Cables rise through the middle of a robot's base joint, past a fast gear and its grease. The part wanted keeps the two apart. It stands still on the base.

Datum: z = 0 on the underside of the base's deck, z up along the joint axis.
- Deck: 56 H7 bore with an O-ring at its lower mouth; four M4 threads on a 72 circle, open downward.
- Hollow gear round it: 60 bore, about 1,160 rpm.
- Lip seal for a 56 shaft, in the turret, from z = 151 to 158; the turret turns ±170° at 190°/s.
- The turret's boss ends at z = 192, and the cables must leave above it.
- A plastic bell mouth with a 55.88 bore is pressed over the top 5 mm.
- The cables fill a 49 mm circle and twist as the turret turns.
- Yearly need: 400.

Between a 49 mm bundle and a 60 mm turning bore there is room for only a thin wall. I take 55.96 outside, which slides into the deck and suits the seal, and 50.8 inside. The wall is then 2.6 mm. The gear clears it by 2 mm all round, and the cables by nearly 1 mm.

Steel suits a wall this thin with a lip seal running on it. C45 comes as thick-walled tube with this bore, so only the outside and the ends are turned. Turning leaves a fine spiral that can carry grease past the lip, so the band from z = 148 to 161 is then plunge-ground to Ra 0.2 to 0.8 µm, before blackening. Blackening protects it and adds almost no thickness.

A flange 82 mm across and 4 mm thick bears on the deck from below and takes the four screws; the tube goes in from below, before the bell mouth is pressed on. The tube is 198 mm long above the flange, which brings its rim 6 mm past the boss and leaves the end free for the bell mouth. Both bore edges are chamfered for the cables, and the outer top edge leads in through the seal.

CAD program (OpenSCAD, mm):

```openscad
/* J1 guard tube. */

$fn = 192;
eps = 0.01;

CLEAR_M4 = 4.5;

SLIP = 0.04;  // a spigot's clearance in its H7 seat
J1_TUBE_D = 56;
J1_TUBE_BOLTS_PCD = 72;
J1_TUBE_BOLTS = 4;

J1_TUBE_L = 198;
J1_TUBE_FLANGE = 4;
J1_TUBE_FLANGE_D = 82;
J1_TUBE_BORE = 50.8;

bore_r = J1_TUBE_BORE / 2;
tube_r = J1_TUBE_D / 2 - SLIP / 2;
flange_r = J1_TUBE_FLANGE_D / 2;

// The section (radius, height) of the tube, to revolve about Z.
J1_TUBE = [
    [bore_r, -J1_TUBE_FLANGE + 1],
    [bore_r + 1, -J1_TUBE_FLANGE],
    [flange_r - 0.5, -J1_TUBE_FLANGE],
    [flange_r, -J1_TUBE_FLANGE + 0.5],
    [flange_r, 0],
    [tube_r, 0],
    [tube_r, J1_TUBE_L - 1],
    [tube_r - 1, J1_TUBE_L],
    [bore_r + 0.7, J1_TUBE_L],
    [bore_r, J1_TUBE_L - 0.7]
];

module j1_tube_holes() {
    for (k = [0 : J1_TUBE_BOLTS - 1])
        rotate([0, 0, 45 + 360 * k / J1_TUBE_BOLTS])
            translate([J1_TUBE_BOLTS_PCD / 2, 0, -J1_TUBE_FLANGE - eps])
                cylinder(d = CLEAR_M4, h = J1_TUBE_FLANGE + 2 * eps);
}

difference() {
    rotate_extrude() polygon(J1_TUBE);
    j1_tube_holes();
}
```
